Design the cross member that stands behind a delivery robot's swinging bumper. Datum: the member's centre; x across the robot, y forwards, z up.
- Two steel posts, 20 x 20 mm, carry it from below at x = ±150. Their tops are at z = -10.
- A stick-on safety edge, 200 long and 15 high, needs a flat front face at y = 10, centred on x = 0.
- Two M5 screws, heads down, hold the bumper's lugs from below at x = ±108.
- A 16.4 mm square plastic spigot from each fender enters its ends, reaching in to x = ±271. A 4.2 mm tapping screw holds each from below at x = ±280.
- Worst load: the motors push the robot against a post, 900 N backwards on the front face at x = 110, on one side only.
- Rain and road salt.
- 100 a year.

Everything that this member meets suits a square tube: a flat front for the safety edge, a flat underside for posts and screws, and open ends for the spigots. I take 20 x 20 x 1.5 mm S355, sawn to 580. Its corners, rounded to 3, leave 14 mm of flat for the 15 mm safety edge; the last 0.5 a side stands at most 0.04 off the steel, which the adhesive fills. The tube's 17 mm inside leaves the spigots 0.3 a side, but the seam bead inside a welded tube can stand higher than that: it must be filed flush for 20 mm from each end before coating.

The 900 N acts 40 mm inside one post of a 300 mm span, so the moment is 900 x 40 x 260 / 300 = 31 N m. With its rounded corners the tube has a section modulus of about 580 mm³, which gives 54 MPa. S355 has ample reserve.

A 1.5 mm wall is too thin for an M5 thread. The holes at ±108 are therefore 7 mm, for blind rivet nuts. Those at ±280 are 4.8, so the tapping screws pass the steel and bite in the plastic. All four are drilled in the lower wall only. The tube is welded to its posts and powder coated with the chassis. Powder hardly reaches its inside, and the spigots do not seal its ends against salt water, so cavity wax must be sprayed in from both ends before the fenders go on, but only once the M5 screws are in their rivet nuts, as wax in the threads would spoil the thread locker.

CAD program (CadQuery, mm):

```python
"""Bumper beam."""

import cadquery as cq

BEAM = 20
BEAM_X = 290
LUG_X = 108
LINER_SCREW_X = 280
THIN = 1.5
RIVET_NUT = 7
SIDES = (1, -1)


def rounded_bar(length, wide, high, corner):
    return cq.Workplane("XY").box(length, wide, high).edges("|X").fillet(corner)


def tube(length, wide, high, thickness, corner):
    bore = rounded_bar(length, wide - 2 * thickness, high - 2 * thickness, corner - thickness)
    return rounded_bar(length, wide, high, corner).cut(bore)


beam = tube(2 * BEAM_X, BEAM, BEAM, THIN, 3)
for x, d in ((LUG_X, RIVET_NUT), (LINER_SCREW_X, 4.8)):
    holes = (
        cq.Workplane("XY", origin=(0, 0, -BEAM / 2))
        .pushPoints([(s * x, 0) for s in SIDES])
        .circle(d / 2)
        .extrude(THIN + 1)
    )
    beam = beam.cut(holes)

result = beam
```
